Along each long side of a robot's cargo bed, a rail joins two corner posts whose faces are 1,214 mm apart and carries the hinges of a drop side. Five cross members meet its inner face, at the middle and at ±250 and ±540 mm; hinge barrels of 18 mm diameter are welded to its outer face, 20 mm further out, from 496 to 570 mm either side of the middle. With the side lowered, four stops at ±490 and ±576 mm press on the outer face, 10 to 20 mm below the hinge axis, and together resist 230 N m. Room in height is from 24 mm below that axis to 11 mm above. The bed is welded steel, used outdoors; 80 rails a year.

The neighbours fix the depth at 20 mm and the length at 1,214 mm. The height and the wall are mine. A standard 30 × 20 × 2.5 mm tube in S355 fits the 35 mm of room, with 2 mm free above and 3 mm below.

The stops load it hardest. They press about 15 mm below the hinge axis, so 230 N m makes 15.3 kN, or 3.8 kN each. The stop at 490 mm lies 50 mm from one cross member and 240 mm from the next. That gives 157 N m and about 130 MPa, even without counting the barrels' pull the other way.

The stops bear close to the tube's lower wall, which backs the face where they press. The 2.5 mm wall also gives the barrels' welds something to hold.

Both ends are sawn square and butt against the posts. There are no holes: everything is welded on, and the rail is coated with the finished bed.

CAD program (build123d, mm):

```python
"""Side base rail."""

from functools import cache
from build123d import *

CORNER_X = 527
CORNER_Y = 622
POST_W = 30
BASE_RAIL = (30, 20, 2.5)
SIDES = (1, -1)


def tube_section(w, h, wall):
    with BuildSketch() as section:
        RectangleRounded(w, h, 1.5 * wall)
        RectangleRounded(w - 2 * wall, h - 2 * wall, 0.5 * wall, mode=Mode.SUBTRACT)
    return section.sketch


BASE_HALF = {"side": CORNER_Y - POST_W / 2, "end": CORNER_X - POST_W / 2}


def make_square_tube(w, h, wall, length, mitred=False):
    """Along z about its middle; a mitred one is longest on its +x side."""
    with BuildPart() as part:
        extrude(tube_section(w, h, wall), length / 2, both=True)
        for s in SIDES * mitred:
            split(bisect_by=Plane((w / 2, 0, s * length / 2), z_dir=(-1, 0, s)), keep=Keep.BOTTOM)
    return part.part


@cache
def make_base_rail(kind):
    return make_square_tube(*BASE_RAIL, 2 * BASE_HALF[kind])


result = make_base_rail('side')
```
